- Inner leg of a trumpet's tuning slide, which telescopes in a brass outer tube reamed to 12.75 mm and greased.
- Used in two places. One end is soldered into a 12.75 mm sleeve, butted against a tube of 11.7 mm bore. Datum: that butt.
- In the first place the sleeve covers 21 mm and the outer tube begins there; a crook's end lies 99 mm from the datum. In the second the sleeve covers 6 mm, the outer tube begins there too, and the next obstacle is at 109 mm.
- Travel: 60 mm outwards, with at least 15 mm still engaged.
- The slide must stay where it is set, yet move by hand: 10 to 15 N a leg.
- It is pulled right out for cleaning and put back.
- Breath moisture inside.
- Needed: 300 a year, two a trumpet.

One length should serve both places, so the tighter one decides: 98 mm, 1 mm short of the crook. At full pull, 98 − 21 − 60 = 17 mm is still engaged.

I choose nickel silver tube because it resists the moisture and, as a different metal from the brass outside it, is less likely to gall. The bore is 11.7 mm, flush with its neighbour. The outside is ground to 12.72 mm, leaving 0.03 mm for grease.

That fit would slide freely and lose its setting. The last 2 mm at the free end is therefore left at 12.76 mm, 0.01 mm over the bore, and lapped by hand until that leg pulls at 10 to 15 N. Only a short band needs lapping, and the rest stays easy. The price is that each tube then belongs to its own outer tube.

A 0.3 mm chamfer at the tip leads it back in after cleaning.

The model, in OpenSCAD:

```openscad
// Main inner tube.

$fn = 96;

BORE = 11.7;
SLIDE_D = 12.72; SLIDE_LEAD_IN = 0.3; // inner slide tubes, ground
DRAG_D = 12.76; DRAG_L = 2; // the tip is lapped to drag in its own greased outer tube, and so keeps the setting
MAIN_INNER = 98;

module tube() {
    rotate_extrude()
        polygon([
            [BORE / 2, 0],
            [SLIDE_D / 2, 0],
            [SLIDE_D / 2, MAIN_INNER - DRAG_L],
            [DRAG_D / 2, MAIN_INNER - DRAG_L],
            [DRAG_D / 2, MAIN_INNER - SLIDE_LEAD_IN],
            [DRAG_D / 2 - SLIDE_LEAD_IN, MAIN_INNER],
            [BORE / 2, MAIN_INNER]
        ]);
}

tube();
```
